Design the cover that closes the encoder end of a servo motor and carries the encoder's cable receptacle, 20,000 a year. Take the motor's rear joint face as datum: it is 80 mm across, has a 65.96 mm spigot 3.5 mm high with a 1.5 mm O-ring, and three M3 threads on a 79 mm circle, one of them straight opposite the receptacle's side. The encoder inside is 62 mm across, and its folded leads reach 23 mm beyond the datum. The receptacle points sideways, with its axis 11.5 mm beyond the datum and 15 mm off the centre plane, in line with the board's socket; it has a 22 mm square flange, four M2.5 screws 17 mm apart and a 13 mm back. The joint must keep to IP65 at about 100 °C.

A closed cup with a side opening, in this number, suits die casting in A380, with a slide that forms the receptacle's hole. The cup is 72 mm across and 26 mm high. Its roof is 2.5 mm thick, so the room inside is 23.5 mm deep and the folded leads just clear it.

The receptacle needs a flat seat, so a pad 23 mm wide stands out to 40 mm from the axis, beyond the round wall. It is milled flat and tapped M2.5, and the hole behind it is 14 mm at the seat, with draft for the slide.

At the mouth the cover is bored to 66 mm to centre on the spigot, with a rebate 2 mm wide and 1.15 mm deep that squeezes the O-ring. Three lugs, 8 mm across and 6 mm thick, carry the M3 screws outside the seal. The cast walls have draft, and only the joint, the bore, the pad and the screw holes are machined.

The model, in CadQuery:

```python
"""Encoder cover, in the motor's frame: z = 0 is the motor's front flange face, and the brief's datum is z = -139.

The cover stands from there toward -z, with its receptacle toward -x.
"""

from math import cos, radians, sin, tan
import cadquery as cq

STOCK = 0.6  # on faces that are machined
DRAFT = 1.5
CLEARANCE = {2.5: 2.9, 3: 3.4, 4: 4.5, 5: 5.5}
PITCH = {2.5: 0.45, 3: 0.5, 4: 0.7, 5: 0.8}
REBATE_W = 2
REBATE_DEPTH = 1.15
TOWER_D, TOWER_Z = 80, -139
ENCODER_SEAT_D, ENCODER_SEAT_Z = 66, -142.5
COVER_D, COVER_Z, COVER_FLANGE_Z = 72, -165, -143
COVER_CIRCLE, COVER_LUG_D, COVER_LUG_Z = 79, 8, -145
PORT_W, PORT_X, PORT_Y, PORT_Z = 23, -40, 15, -150.5
COVER_WALL, PORT_BORE = 2.5, 14
SIGNAL = dict(holes=17, screw=2.5)


def polar(r, angle):
    return r * cos(radians(angle)), r * sin(radians(angle))


def circle_of(d, count, start=0):
    return [polar(d / 2, start + 360 / count * k) for k in range(count)]


def lean(depth, draft=DRAFT):
    return abs(depth) * tan(radians(draft))


def turned(points):
    """A half section (r, z), revolved about z; a third number rounds that corner."""
    sketch = cq.Sketch().polygon([p[:2] for p in (*points, points[0])])
    for x, y, r in (p for p in points if len(p) == 3):
        corner = cq.selectors.NearestToPointSelector((x, y, 0))
        sketch = sketch.reset().vertices(corner).fillet(r)
    return cq.Workplane("XZ").placeSketch(sketch.reset()).revolve(360, (0, 0, 0), (0, 1, 0))


def drill_tip(d):
    return d / 2 / tan(radians(59))


def drilled_depth(m, depth):
    """Full-diameter depth of the core hole under a thread of that depth."""
    return depth + 3 * PITCH[m]


def tapped_hole(m, depth):
    """A drilled hole from z = 0 down, tapped to that depth."""
    d = m - PITCH[m]
    bottom = drilled_depth(m, depth)
    return turned([(0, 0), (m / 2, 0), (m / 2, -depth), (d / 2, -depth), (d / 2, -bottom), (0, -bottom - drill_tip(d))])


def facing_rear(z, x=0, y=0):
    """Looks toward the encoder; its y runs against the motor's."""
    return cq.Plane(origin=(x, y, z), xDir=(1, 0, 0), normal=(0, 0, -1))


def from_rear(points):
    return [(x, -y) for x, y in points]


def facing_side(x, y, z):
    """Looks the way the receptacles do; its x runs along the shaft."""
    return cq.Plane(origin=(x, y, z), xDir=(0, 0, 1), normal=(-1, 0, 0))


COVER_SCREWS = circle_of(COVER_CIRCLE, 3)
SIGNAL_SEAT = facing_side(PORT_X, PORT_Y, PORT_Z)


def beyond(contour, z):
    """All that lies between a turned contour and the plane z."""
    return turned([*contour, (contour[-1][0], z), (contour[0][0], z)])


def rebate(d, z, way):
    """The mouth of a bore d at z, with room for an O-ring; way points into the bore."""
    return [(d / 2 + REBATE_W, z), (d / 2 + REBATE_W, z + way * REBATE_DEPTH), (d / 2 + 0.3, z + way * REBATE_DEPTH), (d / 2, z + way * (REBATE_DEPTH + 0.5))]


def signal_core(proud=2):
    """The tapered slide that opens the receptacle's seat."""
    return (
        cq.Workplane("YZ", origin=(PORT_X - proud, PORT_Y, PORT_Z))
        .circle(PORT_BORE / 2 + lean(proud, 2.5))
        .extrude(18 + proud, taper=2.5)
    )


PORT_TAP = 4.5
COVER_PARTING_Z = TOWER_Z + STOCK


def encoder_cover_casting():
    z0, r, inner_r = COVER_PARTING_Z, COVER_D / 2, ENCODER_SEAT_D / 2 - 0.35
    body = turned([(0, z0), (TOWER_D / 2, z0), (TOWER_D / 2 - 0.2, COVER_FLANGE_Z, 1), (r + 0.3, COVER_FLANGE_Z, 1), (r - 0.3, COVER_Z, 2.5), (0, COVER_Z)])
    lugs = (
        cq.Workplane(facing_rear(z0))
        .pushPoints(from_rear(COVER_SCREWS))
        .circle(COVER_LUG_D / 2)
        .extrude(z0 - COVER_LUG_Z, taper=2)
    )
    port = (
        cq.Workplane(facing_rear(z0, PORT_X - STOCK - 0.2 + 12, PORT_Y))
        .placeSketch(cq.Sketch().rect(24, PORT_W + 0.6).vertices().fillet(1.5).reset())
        .extrude(z0 - (PORT_Z - PORT_W / 2), taper=DRAFT)
    )
    cavity = turned([(0, z0), (inner_r, z0), (inner_r - lean(COVER_Z + COVER_WALL - z0, 2), COVER_Z + COVER_WALL, 1.5), (0, COVER_Z + COVER_WALL)])
    return body.union(lugs).union(port).cut(cavity).cut(signal_core())


COVER_CONTOUR = [(50, TOWER_Z), *rebate(ENCODER_SEAT_D, TOWER_Z, -1), (ENCODER_SEAT_D / 2, ENCODER_SEAT_Z - 0.5), (31.5, ENCODER_SEAT_Z - 0.5)]

seat_facing = cq.Workplane(SIGNAL_SEAT).box(40, 40, 5, centered=(True, True, False))
seat_screw = tapped_hole(SIGNAL["screw"], PORT_TAP).val()
seat_screws = (
    cq.Workplane(SIGNAL_SEAT)
    .rarray(SIGNAL["holes"], SIGNAL["holes"], 2, 2)
    .eachpoint(lambda loc: seat_screw.moved(loc), True)
)

cover = (
    encoder_cover_casting()
    .cut(beyond(COVER_CONTOUR, -130))
    .cut(seat_facing)
    .cut(seat_screws)
    .copyWorkplane(cq.Workplane("XY", origin=(0, 0, TOWER_Z)))
    .pushPoints(COVER_SCREWS)
    .hole(CLEARANCE[3])
)

result = cover
```
